A waiter robot carries its trays on two arms fixed to a shoulder beam. This part is the upright between the chassis and that beam.

Datum: this part's centre line at the top face of the chassis foot plate; heights from there.

- The shoulder beam, 40 mm square, lies across with its underside at 947.
- Forward bending over the whole height: 20 N·m from the dishes, 123 N·m with a guest leaning on the trays; his push at a corner adds 36 N·m sideways.
- The dishes alone may lower the trays' front edge, 574 mm ahead, by 2 mm at most through bending of this part.
- A panel of circuit boards hangs behind it on two M4 rivet nuts (6 mm holes) at 232 and 456.
- Seven leads of up to 4 mm enter from behind at 492. Six leave behind at 884 and one runs on up into the beam. The grommets need 25 mm holes.
- Indoor use; 200 a year.

Bending in two directions and leads that need a way up both point to a closed hollow section. I take 40 × 40 × 2 mm square tube in S235, sawn to 947 mm. Its width matches the beam, whose underside it is welded to.

The weak sections are at the two 25 mm grommet holes, which take most of the back wall's width. There the modulus falls to about 2,000 mm³: 123 N·m gives 62 MPa, and the sideways 36 N·m adds about 11. That leaves room below 235 MPa for the stress rise at the hole's rim.

Stiffness is ample. With I = 69,000 mm⁴, 20 N·m turns the top by 0.0013 rad, which lowers the trays' front by 0.8 mm.

All four holes, two for grommets and two of 6 mm for rivet nuts, are in the back wall only, so one drilling setup makes them and the front stays whole.

The model, in FreeCAD:

```python
"""Spine."""

import FreeCAD as App
import Part
from FreeCAD import Vector

SIDES = (-1, 1)
RIVET_NUT_HOLE = 6
SHOULDER_Z = 1083
BASE_Z = 100
BASE_T = 10
BASE_TOP = BASE_Z + BASE_T
GROMMET_HOLE = 25
TUBE = 40
TUBE_WALL = 2
TUBE_CORNER = 4
FOOT_T = 6
SPINE_Z, SPINE_LEADS = BASE_TOP + FOOT_T, (608, 1000)
PANEL_Z = 460
PANEL_SCREWS = 224


def rounded_bar(size, corner, length):
    bar = Part.makeBox(size, size, length, Vector(-size / 2, -size / 2, 0))
    upright = [e for e in bar.Edges if e.BoundBox.ZLength > length / 2]
    return bar.makeFillet(corner, upright)


def square_tube(size, length):
    outside = rounded_bar(size, TUBE_CORNER, length)
    inside = rounded_bar(size - 2 * TUBE_WALL, TUBE_CORNER - TUBE_WALL, length)
    return outside.cut(inside)


def drill(d, depth, z):
    """A hole from the back of the tube inwards, at height z."""
    return Part.makeCylinder(d / 2, depth, Vector(0, TUBE / 2, z), Vector(0, -1, 0))


PANEL_NUTS = [PANEL_Z + way * PANEL_SCREWS / 2 for way in SIDES]

spine = square_tube(TUBE, SHOULDER_Z - TUBE / 2 - SPINE_Z)
for d, heights in ((GROMMET_HOLE, SPINE_LEADS), (RIVET_NUT_HOLE, PANEL_NUTS)):
    for z in heights:
        spine = spine.cut(drill(d, TUBE / 2, z - SPINE_Z))

result = spine
Part.show(result)
```
